Behind the sloping face of a mock turret, a welded yoke carries the front of a dummy gun. It has two crossbars, joined by two posts; design the crossbar. Datum: its middle.

- Posts: 30 mm square aluminium tube, welded to the bar at ±95 mm.
- Turret ribs: 25 mm square tube, crossing the bar's front at ±485 mm. One 4.8 mm tapping screw passes through each rib into the bar.
- Load: the gun presses on the yoke with 290 N when the trailer jolts at 2.5 g; each bar takes half, shared by its two posts.
- Need: 60 a year, as light as is practical.

Each post puts 290/4 = 72 N on the bar, 390 mm from the rib that supports it: 28 Nm. A 30 x 30 x 2 tube in 6061-T6, with its rounded corners, has 1,860 mm³, which makes 15 MPa under a load square to a wall. But the bar is tilted with the turret's face, which slopes at 56°, so a vertical jolt bends it toward a corner: 15 x (sin 56° + cos 56°) = 21 MPa at most, well within what the alloy keeps beside a weld. The tube is as wide as the posts, which gives flush sides for the welds, and its 2 mm wall holds the tapping screws.

It is sawn to 1,010 mm. The ends stand 7.5 mm beyond the ribs, so that each rib has the bar behind its full width and the screw sits 20 mm from the end.

The only machining is a 3.6 mm pilot hole at each end, through the front wall. As nothing tells top from bottom, the same piece serves as upper and lower bar.

CAD program (FreeCAD, mm):

```python
"""Yoke bar, drawn along z from its middle, its front toward +x. Two bars and two posts make the yoke, which holds the gun's front rod behind the turret's face."""

import FreeCAD as App
import Part
from FreeCAD import Vector

PANEL = 2
TUBE = 30
TUBE_WALL = 2
RIB = 25
RIB_WALL = 1.5
BOW_SEAM = 510
PILOT = 3.6


def block(x0, x1, y0, y1, z0, z1, radius):
    box = Part.makeBox(x1 - x0, y1 - y0, z1 - z0, Vector(x0, y0, z0))
    return box.makeFillet(radius, [e for e in box.Edges if e.BoundBox.ZLength > (z1 - z0) / 2])


def box_tube(width, height, wall, z0, z1):
    """Square or rectangular tube along z."""
    outside = block(-width / 2, width / 2, -height / 2, height / 2, z0, z1, 1.5 * wall)
    bore = block(wall - width / 2, width / 2 - wall, wall - height / 2, height / 2 - wall, z0, z1, 0.5 * wall)
    return outside.cut(bore)


RIB_SEAT, BOW_INSET = PANEL + RIB - RIB_WALL, PANEL + RIB + TUBE / 2
TURRET_RIB_X = BOW_SEAM - RIB
YOKE_HALF = TURRET_RIB_X + 20

bar = box_tube(TUBE, TUBE, TUBE_WALL, -YOKE_HALF, YOKE_HALF)

# these sit inside a rail or rib, on the wall that it lies on
holes = [
    Part.makeCylinder(PILOT / 2, 8, Vector(BOW_INSET - RIB_SEAT, 0, z), Vector(-1, 0, 0))
    for z in (TURRET_RIB_X, -TURRET_RIB_X)
]

result = bar.cut(holes)
Part.show(result)
```
